A coreless motor drives a micro servo through this small gear, at up to 70,000 rpm and 0.24 mN·m when stalled.

Positions are in mm, forward from the front face of the motor's nose:
- Shaft 0.6 across, standing out 3.15. It is knurled from 0.35 to 1.65, 0.65 over the crests.
- The driven gear's teeth lie from 0.75 to 1.75. It has 33 teeth, module 0.2, 20° pressure angle and profile shift −0.4, already thinned for backlash. Centres are 4.2.
- The motor is fitted with this part on, through a round notch of 2.7, open at the top.
- It must not rub on the motor's nose.

It runs without lubrication in damp air, and a whining or stripped gear means a returned servo. We need 50,000 a year.

The centres leave nine teeth for this gear. So few would be badly undercut, so the profile is shifted by +0.4, which the driven gear's −0.4 already allows for. The tip diameter becomes 2.36 mm and passes the 2.7 mm notch.

The shift also thickens the root. With a 1.36 mm root circle and a 0.59 mm bore, the wall is 0.385 mm. Held to ±0.03 mm, the bore stays under the 0.65 mm crests, so every piece grips.

It is 1.7 mm long, from 0.15 to 1.85 mm ahead of the nose. That covers the whole knurl and the driven gear's full width, and leaves a gap at the motor. A countersink at the motor end guides it on to the shaft.

Moulded PA6 runs dry and quietly. Teeth and bore are formed in the same mould half, which keeps them concentric at this speed.

The part in OpenSCAD (millimetres):

```openscad
// Pinion. z runs back toward the motor, from the front end at z = 0, which lies 1.85 ahead of the motor's nose.

$fn = 96;

MODULE = 0.2;
PRESSURE_ANGLE = 20;
PINION_TEETH = 9;
SHIFT = 0.4;  // the pinion's profile shift; the gear has as much the other way
DEDENDUM = 1.5;
PINION_L = 1.7;
PINION_PRESS = 0.01;
LEAD_IN = 0.1;
SHAFT_D = 0.6;

eps = 0.01;

function polar(radius, angle) = radius * [cos(angle), sin(angle)];

// Involute function, in degrees
function inv(angle) = tan(angle) * 180 / PI - angle;

// Involute spur teeth, the first one on +x.
module gear_outline(teeth, shift, thinning) {
    pitch_r = MODULE * teeth / 2;
    base_r = pitch_r * cos(PRESSURE_ANGLE);
    tip_r = pitch_r + MODULE * (1 + shift);
    root_r = pitch_r - MODULE * (DEDENDUM - shift);
    thickness = MODULE * (PI / 2 + 2 * shift * tan(PRESSURE_ANGLE)) - thinning;

    function half_angle(r) =
        thickness / (2 * pitch_r) * 180 / PI + inv(PRESSURE_ANGLE) - inv(acos(min(1, base_r / r)));

    foot_r = max(base_r, root_r);
    steps = 16;
    // points crowd toward the foot, where the involute bends most
    flank = [for (i = [0 : steps]) foot_r + (tip_r - foot_r) * pow(i / steps, 2)];
    step = 360 / teeth;

    // the arc between two teeth, through both feet and the root circle
    gap = step / 2 - half_angle(foot_r);
    arc_c = (pow(foot_r, 2) - pow(root_r, 2)) / (2 * (foot_r * cos(gap) - root_r));
    arc_r = arc_c - root_r;
    arc_end = atan2(foot_r * sin(gap), foot_r * cos(gap) - arc_c);
    arc_steps = 32;

    polygon([
        for (k = [0 : teeth - 1])
            let (a = k * step, mid = a + step / 2)
            each concat(
                [for (r = flank) polar(r, a - half_angle(r))],
                [for (f = [-0.5, 0, 0.5]) polar(tip_r, a + f * half_angle(tip_r))],
                [for (i = [steps : -1 : 0]) polar(flank[i], a + half_angle(flank[i]))],
                [for (i = [1 : arc_steps - 1])
                    polar(arc_c, mid)
                    + polar(arc_r, mid - arc_end - (360 - 2 * arc_end) * i / arc_steps)]
            )
    ]);
}

module pinion() {
    hole_r = (SHAFT_D - PINION_PRESS) / 2;
    sink_r = SHAFT_D / 2 + LEAD_IN / 2;
    sink_depth = (sink_r - hole_r) / tan(30);

    difference() {
        linear_extrude(PINION_L) gear_outline(PINION_TEETH, SHIFT, 0);
        // shaft bore with its lead-in
        rotate_extrude()
            polygon([
                [0, -eps],
                [hole_r, -eps],
                [hole_r, PINION_L - sink_depth],
                [sink_r + eps * tan(30), PINION_L + eps],
                [0, PINION_L + eps]
            ]);
    }
}

pinion();
```
